A clear spice jar is moulded open at its belly, and this part closes it from below. Heights are from the plane that the jar stands on.

- Jar body: clear SAN, 49 mm across at its lower edge, which lands at height 18.5.
- Inside that edge a lip reaches 1.5 mm further down, 44.6 mm inside and 46.4 mm outside. A pointed ridge on the lip, 0.5 wide and 0.45 high, runs at radius 22.75.
- The joint must be permanent, and tight to fine powder and washing-up water.
- It holds 80 g of spice with the body, so it must be safe for food.
- The jar also stands on the counter, and must not rock.
- Jars hang 55 mm apart, so nothing may exceed 52 mm across.
- Opaque dark brown; 800,000 a year.

The ridge on the body's lip is made to melt, so the material must weld to SAN. ABS does, and it takes the brown colour in the resin. Both the ABS and its colour must be of food-contact grade, since the spice lies on them.

The rim has a step 1.6 mm deep with 0.1 mm round the lip, which centres the body in the welder. The ridge melts down by 0.35 mm until the body's edge lands on the rim. The last 0.1 mm under the lip fills with melt and seals.

Below the rim the cup tapers from 49 to 41 mm, so it leaves its mould easily. The wall is 1.3 mm, even enough for a short cycle, which counts at 800,000 a year.

The sole is recessed by 0.6 mm in the middle, so the jar stands on a ring. The pin gate meets the floor of that recess. A pin gate commonly leaves a stub of 0.2 to 0.5 mm, which has the full 0.6 mm and so ends 0.1 to 0.4 mm above the counter. There is no pip under the gate: one of only 0.5 mm would put the stub 0.1 to 0.4 mm below the ring, and the jar would rock on it.

CAD program (OpenSCAD, mm):

```openscad
// Foot cup. The floor of the jar, with a step in its rim for the weld. It stands on a ring, with the gate in the recess.

$fn = 96;

BELLY_R = 24.5;
CUP_R = 20.5;
CUP_H = 18.5;
CUP_FILLET = 1.5;
CUP_WALL = 1.3;
SOLE_R = 17;
SOLE_RECESS = 0.6;
CUP_TAPER = (BELLY_R - CUP_R) / CUP_H;
// the step joint: the melt fills the gap under its lip
SEAM_BORE = 22.3;
LIP_W = 0.9;
LIP_H = 1.5;
WELD_GAP = 0.1;

ledge = CUP_H - LIP_H - WELD_GAP;
step_r = SEAM_BORE + LIP_W + 0.1;
gate = [0, SOLE_RECESS];  // on the floor of the recess, so that its stub stays clear of the counter
sole = [[SOLE_R - 1, SOLE_RECESS], [SOLE_R, 0], [CUP_R, 0]];
rim = [
    [BELLY_R, CUP_H],
    [step_r + 0.05, CUP_H],
    [step_r, ledge],
    [SEAM_BORE, ledge],
    [CUP_R - CUP_WALL + (ledge - 3) * CUP_TAPER, ledge - 3]
];
floor = [
    [0, SOLE_RECESS + CUP_WALL],
    [SOLE_R - 1, SOLE_RECESS + CUP_WALL],
    [SOLE_R, CUP_WALL],
    [CUP_R - CUP_WALL * (1 - CUP_TAPER), CUP_WALL]
];

// Arc of radius r that rounds the corner p between its neighbours a and b
function fillet(a, p, b, r, steps = 16) =
    let (
        u = (a - p) / norm(a - p),
        v = (b - p) / norm(b - p),
        half = acos(u * v) / 2,
        sweep = 180 - 2 * half,
        centre = p + (u + v) / norm(u + v) * r / sin(half),
        from = p + u * r / tan(half) - centre,
        to = p + v * r / tan(half) - centre
    )
    [for (i = [0 : steps])
        centre + (from * sin(sweep * (1 - i / steps)) + to * sin(sweep * i / steps)) / sin(sweep)];

module cup() {
    rotate_extrude()
        polygon(concat(
            [gate, sole[0], sole[1]],
            fillet(sole[1], sole[2], rim[0], CUP_FILLET),
            rim,
            fillet(rim[4], floor[3], floor[2], CUP_FILLET / 2),
            [floor[2], floor[1], floor[0]]
        ));
}

cup();
```
